Our drone's hub is two aluminium plates, each 2 mm thick, with a 44 mm gap. Each landing leg's socket sits under the lower plate. Three M4 screws come down from above the upper plate, through both plates, into that socket. They are evenly spaced on a 25 mm circle; use its centre as datum, with one screw toward the side the leg leans.

In a hard landing the leg brings 324 N up and a moment of 69 N m, and the lower plate alone is too thin for that. Design what goes between the plates here. A foam wall stands 18 mm from the datum on one side, so stay within a 36 mm circle. The hub sees some damp. 1,200 a year.

A stiff column clamped between the plates makes both of them carry the leg's moment. Without it, the screws would only pull the plates toward each other.

Under 69 N m the column bears on its edge at the leaning side. A 32 mm diameter puts that edge 22 mm from the two screws that pull, so each sees about 69 / 0.022 / 2 = 1.6 kN, which a stainless M4 can hold. A narrower column would raise that pull.

The metal in the middle does little, so I start from thick 6061 tube with an 18 mm bore. The three 4.2 mm holes run in the middle of its 7 mm wall, with 1.4 mm left on either side, and guide the long screws down to the socket. Facing both ends on the lathe gives the 44 mm length and keeps the ends parallel, so the plates stay flat.

CAD program (OpenSCAD, mm):

```openscad
// Leg pillar.

$fn = 96;

HUB_GAP = 44;
PILLAR_D = 32;  // over each leg, so that both plates take its moment
PILLAR_BORE = 18;
SOCKET_PCD = 25;
BOLT_HOLE = 4.2;
eps = 0.01;

module socket_screws() {
    for (angle = [0, 120, 240])
        rotate([0, 0, angle])
            translate([SOCKET_PCD / 2, 0, 0])
                children();
}

module pillar() {
    difference() {
        cylinder(h = HUB_GAP, d = PILLAR_D);
        translate([0, 0, -eps])
            cylinder(h = HUB_GAP + 2 * eps, d = PILLAR_BORE);
        socket_screws()
            translate([0, 0, -eps])
                cylinder(h = HUB_GAP + 2 * eps, d = BOLT_HOLE);
    }
}

pillar();
```
